We need 1,000 of these a year: the link between a glass window and a stainless vacuum flange, leak-tight at both ends. Measure heights from the flange's shoulder, z = 0.

The shoulder is flat, with a 22.9 mm bore that must stay clear. A wall 28 mm across and 1.2 mm high surrounds it and should centre the link. Above that a 45° taper opens the room to 28.6 mm across by z = 1.5; from z = 3.1 it is 34.8 mm.

The window is a disc of 7056 sealing glass, 30.3 mm across and 2.5 mm thick, resting at z = 8.15. Its rim will be melted to make the seal. Vacuum is inside and air outside, which presses the window toward the shoulder with 74 N.

The unit is baked at 150 °C. Glass grows 5.2 ppm/K and the steel 17 ppm/K, and the glass must not feel the difference.

Kovar grows about as much as 7056 glass, so the glass can be fused to it with little strain. The steel's extra growth, 0.035 mm across the 22.9 mm weld at 150 °C, is left to a thin wall that bends.

That wall is 0.25 mm thick with 7.15 mm of straight length. The push from the window puts it under only 74 / (π × 27.65 × 0.25) = 3.4 MPa along its length.

The foot turns inward to a 22.9 mm bore, level with the shoulder's, so a laser can weld the two edges from the vacuum side. The outside is 27.9 mm, which leaves 0.1 mm of play for centring.

At the top the wall steps out to a ledge, and the air presses the glass onto it. The lip has a 30.5 mm bore, 0.2 mm over the cold disc, and rises 1.25 mm above the ledge.

I spin it from strip over a mandrel, then trim it and bore the foot. One thickness, rounded bends and a widening mouth suit that.

The model, in build123d:

```python
"""Sleeve. The foot lies on z = 0."""

from build123d import *

REGISTER_D = 28  # centres the sleeve's foot for its weld
VIEW_D = 22.9  # clear view, through the shoulder and the sleeve's foot
SLEEVE_PLAY = 0.1
SLEEVE_D = REGISTER_D - SLEEVE_PLAY
SLEEVE_L = 9.4
WALL = 0.25
BEND_R = 0.25
LIP_BORE = 30.5
LIP_H = 1.5
LEDGE_H = SLEEVE_L - LIP_H + WALL  # the atmosphere presses the window onto this ledge


def sleeve_inside():
    """The sleeve's inner face as (radius, height): foot, wall, ledge and lip."""
    bore, lip = SLEEVE_D / 2 - WALL, LIP_BORE / 2
    return FilletPolyline((VIEW_D / 2, WALL), (bore, WALL), (bore, LEDGE_H), (lip, LEDGE_H), (lip, SLEEVE_L),
                          radius=[BEND_R, BEND_R + WALL, BEND_R])


with BuildPart() as sleeve:
    with BuildSketch(Plane.XZ):
        with BuildLine():
            sleeve_inside()
            offset(amount=WALL, side=Side.RIGHT)
        make_face()
    revolve(axis=Axis.Z)

result = sleeve.part
```
